This insulating body carries both poles of a 600 A, 48 V plug-on connector and guides it on to a busbar. Datum: slot middle x, ear front y (rack negative), mid-height z.

- Busbar 5.8 to 6.2 thick, up to 3 mm aside, ending at y -7.5 to -2; cage opening about 21.
- Panel holes 13.6 at (25, ±8.7) and (-25, 0); 3 mm float; M3 thread-forming screws with steel washers 3.2 x 17 x 1.5, which seat on the housing and span the holes; earth plate 0.5 plus panel 1.32.
- Bars 6 x 29 at x ±13 from y 3.2, entering from behind; inner faces cut back 0.6 as far as y 26.4; front slots 3 deep, 6 high, at z 0 (plus) and ±6.5 (minus). Contact fingers reach y -24.6.
- Sink bosses through the sides: y 19 to 32.45, 20.9 high, corners 4; pull 150 N.
- Signal prongs 1.8 x 0.6 at (±8.5, -14.1), y 9 to 14; the same contacts' spring beams run forward beside the slot, with their tips at y -16.4.
- Earth fingers beside the nose to y -24.2; tabs 4.6 wide at x ±23.3, hooking at y 6.5.
- 50,000 a year.

The body must insulate, guide and float, so it is moulded in PA6-GF30 V0. It is pulled along the mating axis with 0.5 degree of draft. Slides form the earth recesses and the side windows.

The slot is 6.4 mm at its root, which clears the sides of a 6.2 mm bar. Its round end lies at y 1, so that it clears a square-edged one too: the bar's corners would touch it only at y -1.4, 0.6 mm beyond the deepest entry. With the end at y -0.4 they would touch at y -2.8, 0.8 mm short of that entry. Bevels open its mouth to 6.1 mm from the middle, so that bar is caught from 3 mm off. Posts of 7.6 mm leave 3 mm all round in the panel holes. They stand 2.0 mm proud, above plate and panel together at 1.82 mm, so the screws never clamp the panel.

Crush ribs overlap each bar by 0.04 mm to remove its play. A single key on the plus side and two on the minus side enter the bars' slots, so a swapped bar stands 3 mm out. Each window leaves 3.5 mm of wall behind the boss to take the 150 N, and its 4 mm corners avoid sharp notches. The ears are cored behind.

The model, in FreeCAD:

```python
"""Housing."""

from math import radians, tan

import FreeCAD as App
import Part
from FreeCAD import Vector

DRAFT, WALL, INNER_R = 0.5, 2.2, 0.5
HEIGHT, BODY_W, BODY_END, SIDE_END = 34, 36.5, 36, 18.5
EAR_SPAN, EAR_T, EAR_R = 62, 7, 4.5
NOSE_W, NOSE_L = 19, 28
SLOT_W = 6.4
SLOT_END = 1  # the round end clears the corners of a 6.2 busbar at its deepest, y -2
BEVEL_IN, BEVEL_OUT, TIP_CHAMFER = (2.7, 4.3), (1.9, 3.8), 0.8  # across, along: they gather busbar and cage from over 3 aside
DIVIDER_T, DIVIDER_END = 2, 49
ROOM_H, ROOM_PLAY, POCKET_X, POCKET_END, POCKET_NOSE = 29.8, 0.05, 8.15, -24.8, 6.1  # room for the pole
RECESS_H, RECESS_X, RECESS_Y, RECESS_RAMP = 25, (9, 7.3), (-9, -26), (-17.5, -23.5)
POST_X, POST_PITCH, POST_D, KEY_DEPTH = 25, 17.4, 7.6, 1.4
POSTS = {1: (-POST_PITCH / 2, POST_PITCH / 2), -1: (0,)}  # heights on either ear
POST_PILOT, POST_BORE = 2.6, 3.1  # for the shelf's M3 thread-forming screws, which bite behind the posts
PANEL_GAP = 1.5
EAR_POCKET_X, EAR_POCKET, EAR_POCKET_R, BOSS_D = 24, (10.6, 25.6), 2, 6  # coring behind the ears
RAIL_X, RAIL_Z, RAIL_END = (6.6, 10.45), 13.05, 14  # rails in roof and floor, which guide the bar's edges
CRUSH, RIB_D, RIB_END, RIB_Z = 0.04, 1.6, 8, (12.6, 13.8)  # crush ribs that hold the bar without play: on the side wall, on the rails
WINDOW_END, WINDOW_H = 32.5, 21  # the side wall's window for the sink's boss
KEYS, KEY, KEY_SLOT = {1: (0,), -1: (-6.5, 6.5)}, (3, 1.6), (3, 6)  # stops that key each bar to its own room
BAR_T = 6
BAR_W = 29
BAR_X = 13
BAR_START = 3.2
SINK_START = 19
FINS = 12
FIN_T = 1.1
FIN_PITCH = 2.5
BOSS_H = 2.25
BOSS_R = 4
HELPER_T = 0.6
GROUND_T = 0.5
PLATE_H = 31.6
TAB_X, TAB_W, TAB_L, TAB_PLAY = 23.3, 4.6, 6.5, 0.3
TAB_HOOK = 2.4
TAB_BARB = 0.6
SENSE_T = 0.6
SENSE_Z = -14.1
SENSE_TIP = -16.4
GUARD_Y, GUARD_PLAY = -15, 0.15  # the beam's tip runs in a slit, which keeps it off the power fingers
PRONG_X = 8.5
PRONG_W = 1.8
PRONG_L = 5
PRONG_LEAD = 0.25
SLOPE = tan(radians(DRAFT))
STACK_X, SINK_X = BAR_X - BAR_T / 2, BAR_X + BAR_T / 2
SINK_H = (FINS - 1) * FIN_PITCH + FIN_T
CATCH_Y = TAB_L - TAB_PLAY

X, Y, Z = Vector(1, 0, 0), Vector(0, 1, 0), Vector(0, 0, 1)


def both(shape, normal=X):
    """The shape and its mirror image across the middle."""
    return Part.makeCompound([shape, shape.mirror(Vector(), normal)])


def prism(points, direction):
    """A prism over the closed outline through the points."""
    return Part.Face(Part.makePolygon([*points, points[0]])).extrude(direction)


def rounded(width, height, radius, length, draft=DRAFT):
    """A block with round corners, which narrows from y 0 to y -length."""
    wires = []
    for z, inset in ((0, 0), (length, length * tan(radians(draft)))):
        x, y = width / 2 - radius, height / 2 - radius
        arcs = [
            Part.makeCircle(radius - inset, Vector(cx, cy, z), Z, angle, angle + 90)
            for cx, cy, angle in ((x, y, 0), (-x, y, 90), (-x, -y, 180), (x, -y, 270))
        ]
        edges = []
        for arc, following in zip(arcs, arcs[1:] + arcs[:1]):
            edges += [arc, Part.makeLine(arc.Vertexes[-1].Point, following.Vertexes[0].Point)]
        wires.append(Part.Wire(edges))
    return Part.makeLoft(wires, True, True).rotated(Vector(), X, 90)


def tapered(start, end, width, height, x=0, z=0, draft=DRAFT):
    """A block of the given width and height at start, which narrows towards end."""
    shrink = abs(end - start) * tan(radians(draft))
    (y1, w1, h1), (y2, w2, h2) = sorted(
        [(start, width / 2, height / 2), (end, width / 2 - shrink, height / 2 - shrink)]
    )
    return Part.makeWedge(x - w1, y1, z - h1, z - h2, x - w2, x + w1, y2, z + h1, z + h2, x + w2)


def flared(start, end, width, height, points, draft=DRAFT):
    """Blocks of the given width and height at start, which widen towards end."""
    growth = 2 * abs(end - start) * tan(radians(draft))
    return Part.makeCompound(
        [tapered(end, start, width + growth, height + growth, x, z, draft) for x, z in points]
    )


def busbar_slot():
    """The slot between the blades, with its round end and lead-in bevels."""
    centre, mouth = SLOT_END - SLOT_W / 2, SLOT_W / 2 + NOSE_L * SLOPE
    points = [
        Vector(x, y, -HEIGHT)
        for x, y in (
            (SLOT_W / 2, centre),
            (mouth, BEVEL_IN[1] - NOSE_L),
            (mouth + BEVEL_IN[0], -NOSE_L),
            (-mouth - BEVEL_IN[0], -NOSE_L),
            (-mouth, BEVEL_IN[1] - NOSE_L),
            (-SLOT_W / 2, centre),
        )
    ]
    end = Part.Arc(points[-1], Vector(0, SLOT_END, -HEIGHT), points[0]).toShape()
    outline = Part.Wire([*Part.makePolygon(points).Edges, end])
    return Part.Face(outline).extrude(Vector(0, 0, 2 * HEIGHT))


def pole_room():
    """The room for the plus pole, from the open rear into the blade."""
    divider = [(DIVIDER_T / 2 + (DIVIDER_END - y) * SLOPE, y) for y in (BODY_END, POCKET_END)]
    knee, wall = RECESS_RAMP[0], SINK_X + ROOM_PLAY
    outline = [*divider, (POCKET_NOSE, POCKET_END), (POCKET_X - (WALL - knee) * SLOPE, knee), (POCKET_X, WALL),
               (wall, WALL), (wall + (BODY_END - WALL) * SLOPE, BODY_END)]
    room = prism([Vector(x, y, -HEIGHT) for x, y in outline], Vector(0, 0, 2 * HEIGHT))
    corners = [
        e for e in room.Edges
        if abs(e.CenterOfMass.y - WALL) < 1e-3 and abs(e.CenterOfMass.z) < 1e-3
    ]
    room = room.makeFillet(INNER_R, corners)
    room = room.common(tapered(BODY_END, POCKET_END, EAR_SPAN, ROOM_H))
    for x, radius in ((DIVIDER_T / 2, INNER_R), (SINK_X, INNER_R / 2)):  # the long corners at the divider and at the side wall
        edges = [e for e in room.Edges if x <= e.CenterOfMass.x <= x + INNER_R]
        room = room.makeFillet(radius, sorted(edges, key=lambda e: e.Length)[-2:])
    return room


def room_fittings():
    """Rails, the sense contact's seat and guard, crush ribs and the sink's seat for the plus pole."""
    rail_x, rail_z = sum(RAIL_X) / 2, RAIL_Z + WALL / 2
    rails = flared(RAIL_END, POCKET_END, RAIL_X[1] - RAIL_X[0], WALL, [(rail_x, -rail_z), (rail_x, rail_z)])
    guard_top = -RAIL_Z + (RAIL_END - GUARD_Y) * SLOPE
    guard = flared(GUARD_Y, POCKET_END, POCKET_X, WALL, [(POCKET_X / 2, guard_top - WALL / 2)])
    # slit for the beam's tip
    slit_l = GUARD_Y - SENSE_TIP + 2 * GUARD_PLAY
    slit = Part.makeBox(
        RAIL_X[0], slit_l, SENSE_T + GUARD_PLAY, Vector(0, GUARD_Y - slit_l, SENSE_Z - SENSE_T / 2)
    )
    # prong hole and its funnel
    prong_l = PRONG_L + PRONG_LEAD
    prong = Part.makeBox(
        PRONG_W, prong_l, SENSE_T,
        Vector(PRONG_X - PRONG_W / 2, RAIL_END - prong_l, SENSE_Z - SENSE_T / 2),
    )
    funnel = tapered(
        RAIL_END, RAIL_END - PRONG_LEAD, PRONG_W + 2 * PRONG_LEAD, SENSE_T + 2 * PRONG_LEAD,
        PRONG_X, SENSE_Z, draft=45,
    )
    fittings = rails.fuse(guard).common(pole_room().cut(busbar_slot())).cut(slit).cut(prong).cut(funnel)

    # on the shank's inner face and on its edges
    inner = [(STACK_X + HELPER_T + CRUSH - RIB_D / 2, RIB_Z[1]), (BAR_X, (BAR_W + RIB_D) / 2 - CRUSH)]
    ribs = []
    for x, z in inner:
        rib = Part.makeCylinder(RIB_D / 2, RIB_END - WALL, Vector(x, WALL, z), Y)
        tip = max(rib.Edges, key=lambda e: e.CenterOfMass.y)
        ribs.append(rib.makeChamfer(INNER_R, [tip]))
    # on its outer face
    outer = SINK_X - CRUSH + RIB_D / 2
    rear_l = BODY_END - RAIL_END
    ribs.append(Part.makeCylinder(RIB_D / 2, RAIL_END - WALL, Vector(outer, WALL, RIB_Z[0]), Y))
    ribs.append(
        Part.makeCone(RIB_D / 2, RIB_D / 2 - rear_l * SLOPE, rear_l, Vector(outer, RAIL_END, RIB_Z[0]), Y)
    )
    # the sink's seat: it draws the bar on to the ribs
    seat = Part.makeBox(
        INNER_R, BODY_END - SINK_START, SINK_H,
        Vector(SINK_X + BOSS_H + CRUSH - INNER_R, SINK_START, -SINK_H / 2),
    )
    return fittings.fuse([*(both(rib, Z) for rib in ribs), seat])


def side_cuts():
    """The ground fingers' recess and the sink's window on either side."""
    outline = [(RECESS_X[0], RECESS_Y[0]), *zip(RECESS_X, RECESS_RAMP), (RECESS_X[1], RECESS_Y[1]),
               (EAR_SPAN, RECESS_Y[1]), (EAR_SPAN, RECESS_Y[0])]
    recess = prism([Vector(x, y, -RECESS_H / 2) for x, y in outline], Vector(0, 0, RECESS_H))
    growth = EAR_SPAN * SLOPE  # the window widens outwards
    window = rounded(WINDOW_END - SIDE_END + 2 * growth, WINDOW_H + 2 * growth, BOSS_R + growth, EAR_SPAN)
    window_x, window_y = SINK_X - INNER_R + EAR_SPAN, (SIDE_END + WINDOW_END) / 2
    windows = [
        window.rotated(Vector(), Z, -90 * side).translated(Vector(side * window_x, window_y, 0))
        for side in (1, -1)
    ]
    return both(recess), Part.makeCompound(windows)


def make_nose():
    """The nose with its bevelled tip."""
    tip_x = NOSE_W / 2 - NOSE_L * SLOPE
    outline = [(tip_x - BEVEL_OUT[0], -NOSE_L), (NOSE_W / 2, -NOSE_L),
               (tip_x + BEVEL_OUT[1] * SLOPE, BEVEL_OUT[1] - NOSE_L)]
    bevel = prism([Vector(x, y, -HEIGHT) for x, y in outline], Vector(0, 0, 2 * HEIGHT))
    nose = tapered(0, -NOSE_L, NOSE_W, HEIGHT - 2 * EAR_T * SLOPE).cut(both(bevel))
    tip = [e for e in nose.Edges if e.CenterOfMass.y < -NOSE_L + 1e-3 and abs(e.CenterOfMass.z) > 1]
    return nose.makeChamfer(TIP_CHAMFER, tip)


def panel_posts(posts):
    """Panel posts with a keyway above and below, which the ground plate's teeth enter."""
    length = GROUND_T + PANEL_GAP
    keyways = [(x, z + side * POST_D / 2) for x, z in posts for side in (1, -1)]
    diamond = [(KEY_DEPTH, 0), (0, KEY_DEPTH), (-KEY_DEPTH, 0), (0, -KEY_DEPTH)]
    return Part.makeCompound(
        [Part.makeCylinder(POST_D / 2, length, Vector(x, -length, z), Y) for x, z in posts]
    ).cut(
        [prism([Vector(x + dx, -length, z + dz) for dx, dz in diamond], Y * length) for x, z in keyways]
    )


def make_housing():
    posts = [(side * POST_X, z) for side in POSTS for z in POSTS[side]]
    # ears
    housing = rounded(EAR_SPAN, HEIGHT, EAR_R, EAR_T).translated(Vector(0, EAR_T, 0))
    # body
    housing = housing.fuse(tapered(EAR_T, BODY_END, BODY_W, HEIGHT))
    # nose
    housing = housing.fuse(make_nose())
    # divider
    divider_h = HEIGHT - 2 * (DIVIDER_END - EAR_T) * SLOPE
    housing = housing.fuse(flared(DIVIDER_END, BODY_END, DIVIDER_T, divider_h, [(0, 0)]))

    housing = housing.cut(busbar_slot())
    housing = housing.cut(both(pole_room()))
    housing = housing.fuse(both(room_fittings()))
    for shape in side_cuts():
        housing = housing.cut(shape)

    # keys
    keys = [(side * BAR_X, z) for side in KEYS for z in KEYS[side]]
    housing = housing.fuse(flared(BAR_START + KEY_SLOT[0], WALL, *KEY, keys, draft=2 * DRAFT))
    # coring
    coring = rounded(*EAR_POCKET, EAR_POCKET_R, EAR_T - WALL, 2 * DRAFT)
    housing = housing.cut(
        [coring.translated(Vector(side * EAR_POCKET_X, EAR_T, 0)) for side in (1, -1)]
    )
    # screw bosses
    boss_r = BOSS_D / 2 + (EAR_T - WALL) * tan(radians(2 * DRAFT))
    housing = housing.fuse(
        [Part.makeCone(boss_r, BOSS_D / 2, EAR_T - WALL, Vector(x, WALL, z), Y) for x, z in posts]
    )
    # panel posts
    housing = housing.fuse(panel_posts(posts))
    length = GROUND_T + PANEL_GAP
    for x, z in posts:
        front = Vector(x, -length, z)
        housing = housing.cut(Part.makeCylinder(POST_BORE / 2, length, front, Y))
        housing = housing.cut(Part.makeCylinder(POST_PILOT / 2, length + 2 * EAR_T, front, Y))
    # notches for the ground plates' tabs: a ramp leads each hook to its catch
    hook, rim = (PLATE_H + GROUND_T) / 2 - TAB_HOOK, EAR_POCKET[1] / 2 - INNER_R
    outline = [(0, hook - TAB_PLAY), (CATCH_Y, hook + TAB_BARB), (CATCH_Y, rim), (EAR_T, rim), (EAR_T, HEIGHT), (0, HEIGHT)]
    notch = prism(
        [Vector(TAB_X - TAB_W / 2 - TAB_PLAY, y, z) for y, z in outline],
        Vector(TAB_W + 2 * TAB_PLAY, 0, 0),
    )
    return housing.cut(both(both(notch, Z))).removeSplitter()


result = make_housing()
Part.show(result)
```
